- Carries the pump, timer, circuit board and control panel inside a robot gripper, upright behind its column. Datum: tool axis x = 0, housing mid-height z = 0.
- M3 screws to the column: (-8.5, -29), (-1, -29), (±4, 18).
- Pump axis (27.2, -16): four M3 rubber buffers at ±14.5, ±13.5. Its 28 mm motor passes through and shakes.
- Panel spacers, M3: (-32, -23.5), (-32, -10), (-18, -0.5). Rear cover posts, M3: (±36, 14).
- Timer socket at (-20, 19.5): M3 at 11 above and below; its 16 x 13 back passes through.
- Board: four pressed standoffs, 4.2 across, at (-15, -12) ±20, ±18.
- A 7 mm spindle turns at (-3.6, -17). Its 10 mm flange lies in the column's rear face, and the frame keeps it in.
- Room: x -42 to 47, z ±36, but only up to z 34 under the neck, at x ±14. Cables pass the left edge, which gets a guard strip with a 1 mm wall.
- Load: 0.3 kg of pump at 5,000 rpm.
- 1,000 a year, at low cost.

Everything fixes to one plane, so a flat sheet is enough: 2 mm 5052-H32, laser cut, with no bends and no tooling. The spacers and posts bring the depth, and cost less than a milled chassis.

The plate runs from x -40 to 46 and z -34.5 to 33.5, which leaves 0.5 under the neck. Its left edge stops at -40, so the guard strip ends at -41, inside the room. The upper right corner is left away because nothing is fixed there. The corners are rounded at R5.

The motor's hole is 31, which leaves 1.5 all round for the pump to move on its buffers. The spindle's hole is 7.6, so the frame never guides it, but still covers the rim of its flange. All fifteen M3 holes are 3.4 clearance holes, which forgive small errors between the column, pump and posts. The standoffs' holes are 4.2, for the press fit. A 17 x 14 window lets the timer socket's back through.

The model, in build123d:

```python
"""Frame, drawn lying flat: x = 0 is the tool axis, y is the height from the housing's middle, and z runs from the rear face toward the column.

The heights in the constants count from the lip of the gripper's suction cup, 94 below the housing's middle; from_middle converts them.
"""

from build123d import *

MID_Z = 94
CLEAR = {2.5: 2.9, 3: 3.4, 4: 4.5, 6: 6.6}
POSTS = [(-36, 108), (36, 108)]
TIMER_AT = (-20, 113.5)
SOCKET_SCREW_Z = 11
SOCKET_WINDOW = (17, 14)
LOCK_AT = (-3.6, 77)
SPINDLE_OUT_D = 7
SHEET_T = 2
FRAME_OUTLINE = [(-40, 59.5), (46, 59.5), (46, 116), (-5, 116), (-5, 127.5), (-40, 127.5)]
FRAME_SCREWS = [(-8.5, 65), (-1, 65), (-4, 112), (4, 112)]
SPACERS = [(-32, 70.5), (-32, 84), (-18, 93.5)]
BOARD_AT = (-15, 82)
BOARD_SIZE = (48, 44)
BOARD_INSET = 4
STANDOFF_D = 4.2
PUMP_AT = (27.2, -9, 78)
MOTOR_HOLE_D = 31
BUFFER_PITCH = (29, 27)
CUT = Mode.SUBTRACT


def corners(width, height):
    return [(x * width / 2, y * height / 2) for x, y in ((1, 1), (-1, 1), (-1, -1), (1, -1))]


def from_middle(*points):
    return [(x, z - MID_Z) for x, z in points]


BUFFERS = corners(*BUFFER_PITCH)
BOARD_HOLES = corners(BOARD_SIZE[0] - 2 * BOARD_INSET, BOARD_SIZE[1] - 2 * BOARD_INSET)
STANDOFFS = [(BOARD_AT[0] + x, BOARD_AT[1] + z) for x, z in BOARD_HOLES]
SOCKET_SCREWS = [(TIMER_AT[0], TIMER_AT[1] + s * SOCKET_SCREW_Z) for s in (1, -1)]
FRAME_BUFFERS = [(PUMP_AT[0] + x, PUMP_AT[2] + z) for x, z in BUFFERS]

with BuildPart() as frame:
    with BuildSketch() as flat:
        Polygon(*from_middle(*FRAME_OUTLINE), align=None)
        fillet(flat.vertices(), 5)
        with Locations(*from_middle(*FRAME_SCREWS, *FRAME_BUFFERS, *SPACERS, *POSTS, *SOCKET_SCREWS)):
            Circle(CLEAR[3] / 2, mode=CUT)
        with Locations(*from_middle(*STANDOFFS)):
            Circle(STANDOFF_D / 2, mode=CUT)
        with Locations(*from_middle(LOCK_AT)):
            Circle(SPINDLE_OUT_D / 2 + 0.3, mode=CUT)
        with Locations(*from_middle(PUMP_AT[::2])):
            Circle(MOTOR_HOLE_D / 2, mode=CUT)
        with Locations(*from_middle(TIMER_AT)):
            RectangleRounded(*SOCKET_WINDOW, 1, mode=CUT)
    extrude(amount=SHEET_T)

result = frame.part
```
